- Holds a drone's cells; a hand slides it down into the fuselage. 120 a year.
- Datum: middle of its underside, y aft, z up.
- Cell block: 73.2 x 135.6 x 180.4 mm (x, y, z), but only 134 long between x ±25; underside at z 14.8. A 68 x 134 board hangs below it, down to z 11.
- Fuselage openings: 81.8 x 140.8, at z 112 to 115 and 161 to 198.
- Guides: 5 mm pins at x ±41.3, y -22.4, up to z 23; fixed keys on the same axes at z 189 to 197.
- Rests: four 10 mm pads at x ±31, y -57 and 39.
- Connector: 28 x 18, centred at y -54, rising to z 4; leads leave forward.
- Tail skin: rises from y 61 at z 0 to y 71 at z 8.
- Cap: sits at z 200, with screw bosses inside both ends at x ±17, z 196.5. Its handle lifts all 3.8 kg.

Grooves outside, ribs inside and a cut-away heel would make a costly mould for 120 cases, so it is printed in PA12 with 1.6 mm walls.

The body is 81 x 140 mm, 0.4 mm clear of the openings on each side. Its foot tapers by 3 mm over the lowest 8 mm, to find them.

The grooves are cut to a 5.6 mm circle and run up to z 198, because the upper keys stay in them all the way down. The wall bulges inward behind them and keeps its thickness. Off centre, they admit the case one way only.

Four ledges rise from the floor and carry 2.1 mm of the cell block's edge, outside the board. Side ribs guide the block with 0.25 mm of play.

A 31 mm wide opening through floor and front wall passes connector and leads. The rear lower corner is cut off along the tail skin.

Lifting puts 37 N on four screws, about 9 N each. The ends are 2.8 mm thick there, for the countersinks.

The model, in build123d:

```python
"""Battery case, drawn in the drone's coordinates: the middle of its underside is at (0, 27, 259)."""

import math
from build123d import *

BELLY_Z = 252
CHANNEL_Z = 456
SHELL_FLOOR = 2
PLATE_Z0 = BELLY_Z + SHELL_FLOOR
PLATE_T = 2
PLATE_Z1 = PLATE_Z0 + PLATE_T
CONNECTOR_HALF_X, CONNECTOR_HALF_Y = 14, 9
CELL_PITCH = 22.4
CELL_COLUMNS = 6
CELL_ROWS = 8
BATTERY_Y = 27
BATTERY_HALF = 40.5
BATTERY_L = 140
CASE_WALL = 1.6
BATTERY_FRONT, BATTERY_BACK = BATTERY_Y - BATTERY_L / 2, BATTERY_Y + BATTERY_L / 2
BATTERY_Z0 = PLATE_Z1 + 3
CASE_RIM = 459
PACK_Z = 364
FOOT_TAPER = 3
FOOT_TAPER_H = 8
KEYS = [(sx * (BATTERY_HALF + 0.8), BATTERY_Y - CELL_PITCH) for sx in (1, -1)]
KEY_D = 5
KEY_PLAY = 0.3
COAMING_Z = CHANNEL_Z + 1
HOLDER_X1 = 36.6
HOLDER_RIM = 0.6
HOLDER_L, HOLDER_H = CELL_COLUMNS * CELL_PITCH + 2 * HOLDER_RIM, CELL_ROWS * CELL_PITCH + 2 * HOLDER_RIM
BMS_W = 68
SOCKET_Y = -27
LID_SCREW_X = 17
LID_SCREW_Z = 455.5
SCREW_PAD = 1.2
STAND = (Align.CENTER, Align.CENTER, Align.MIN)
HANG = (Align.CENTER, Align.CENTER, Align.MAX)
CUT = Mode.SUBTRACT
X, Y, Z = Vector(1, 0, 0), Vector(0, 1, 0), Vector(0, 0, 1)


def outline(points):
    """A face within corners (x, y) or (x, y, radius)."""
    corners = []
    for before, here, after in zip(points[-1:] + points[:-1], points, points[1:] + points[:1]):
        p, r = Vector(*here[:2]), here[2] if len(here) > 2 else 0
        a, b = (Vector(*before[:2]) - p).normalized(), (Vector(*after[:2]) - p).normalized()
        half = math.radians(a.get_angle(b)) / 2
        corners.append((p + a * r / math.tan(half), p + (a + b).normalized() * (r / math.sin(half) - r), p + b * r / math.tan(half)) if r else (p,))
    edges = []
    for corner, following in zip(corners, corners[1:] + corners[:1]):
        if len(corner) == 3:
            edges.append(Edge.make_three_point_arc(*corner))
        if (following[0] - corner[-1]).length > 1e-6:
            edges.append(Edge.make_line(corner[-1], following[0]))
    return Face(Wire(edges))


def rectangle(x0, x1, y0, y1, r=0):
    return outline([(x0, y0, r), (x1, y0, r), (x1, y1, r), (x0, y1, r)])


def prism(sketch, axis, start, end, mode=Mode.ADD):
    """Extrudes a sketch in (x, y) along Z, in (x, z) along Y, or in (y, z) along X."""
    plane = {Z: Plane.XY.offset(start), Y: Plane.XZ.offset(-start), X: Plane.YZ.offset(start)}[axis]
    extrude(plane * sketch, end - start, dir=axis, mode=mode)


def block(x0, x1, y0, y1, z0, z1, r=0, mode=Mode.ADD):
    prism(rectangle(x0, x1, y0, y1, r), Z, z0, z1, mode)


def facing(axis, level, points):
    """Places on the face at that level of an axis, each with its z out of the face along the axis."""
    spot = lambda a, b: (level, a, b) if axis.X else (a, level, b) if axis.Y else (a, b, level)
    return [Location(Plane(spot(*p), x_dir=Y if axis.X else X, z_dir=axis)) for p in points]


def bosses(places, d, height, mode=Mode.ADD):
    with Locations(*places):
        Cylinder(d / 2, height, align=STAND, mode=mode)


def holes(places, d, depth, lead=0):
    with Locations(*places):
        Cylinder(d / 2, depth, align=HANG, mode=CUT)
        if lead:
            Cone(d / 2, d / 2 + lead, lead, align=HANG, mode=CUT)


def battery_outline(more=0):
    return rectangle(-BATTERY_HALF - more, BATTERY_HALF + more, BATTERY_Y - BATTERY_L / 2 - more, BATTERY_Y + BATTERY_L / 2 + more, 5 + more)


LEDGES = (-2 * CELL_PITCH, 2 * CELL_PITCH)
LID_PLACES = [p for sy in (1, -1) for p in facing(sy * Y, BATTERY_Y + sy * BATTERY_L / 2, [(sx * LID_SCREW_X, LID_SCREW_Z) for sx in (1, -1)])]


def battery_body(inset=0):
    """The case's shape: its foot tapers, to lead it through the fuselage's openings."""
    level = lambda z, less: (Pos(0, 0, z) * battery_outline(-less)).outer_wire()
    return Solid.make_loft([level(BATTERY_Z0 + inset, inset + FOOT_TAPER * (1 - inset / FOOT_TAPER_H)), level(BATTERY_Z0 + FOOT_TAPER_H, inset), level(CASE_RIM, inset)], ruled=True)


back = BATTERY_BACK
heel = lambda t: outline([(back - 11 - t / 3, BATTERY_Z0 + t), (back + 11 - t / 3, BATTERY_Z0 + 18 + t), (back + 11, BATTERY_Z0 - 5), (back - 11 - t / 3, BATTERY_Z0 - 5)])
with BuildPart() as room:
    add(battery_body(CASE_WALL))
    prism(heel(CASE_WALL), X, -BATTERY_HALF, BATTERY_HALF, CUT)
    bosses(facing(Z, BATTERY_Z0, KEYS), KEY_D + 2 * (KEY_PLAY + CASE_WALL), CASE_RIM - BATTERY_Z0, CUT)
    for s in (1, -1):
        end = BATTERY_Y + s * BATTERY_L / 2
        block(-LID_SCREW_X - 6, LID_SCREW_X + 6, end, end - s * (CASE_WALL + SCREW_PAD), LID_SCREW_Z - 5, CASE_RIM, mode=CUT)
        for x in (-31, 31):
            block(x - 1, x + 1, end, BATTERY_Y + s * (HOLDER_L / 2 + 0.2), PACK_Z - HOLDER_H / 2, CHANNEL_Z - 1, mode=CUT)  # end rib
        for y in LEDGES:
            block(s * (BMS_W / 2 + 0.5), s * BATTERY_HALF, BATTERY_Y + y - 2, BATTERY_Y + y + 2, BATTERY_Z0, PACK_Z - HOLDER_H / 2, mode=CUT)  # ledge under the cell block
            block(s * (HOLDER_X1 + 0.25), s * BATTERY_HALF, BATTERY_Y + y - 1, BATTERY_Y + y + 1, BATTERY_Z0, CASE_RIM, mode=CUT)  # guide rib
with BuildPart() as case:
    add(battery_body())
    prism(heel(0), X, -BATTERY_HALF, BATTERY_HALF, CUT)
    add(room.part, mode=CUT)
    bosses(facing(Z, BATTERY_Z0, KEYS), KEY_D + 2 * KEY_PLAY, COAMING_Z - BATTERY_Z0, CUT)  # key grooves
    block(-CONNECTOR_HALF_X - 1.5, CONNECTOR_HALF_X + 1.5, BATTERY_FRONT - 3, SOCKET_Y + CONNECTOR_HALF_Y + 1.5, BATTERY_Z0, BATTERY_Z0 + 5, 2, CUT)  # for the socket and its leads
    holes(LID_PLACES, 3.2, CASE_WALL + SCREW_PAD, lead=1.2)

result = case.part
```
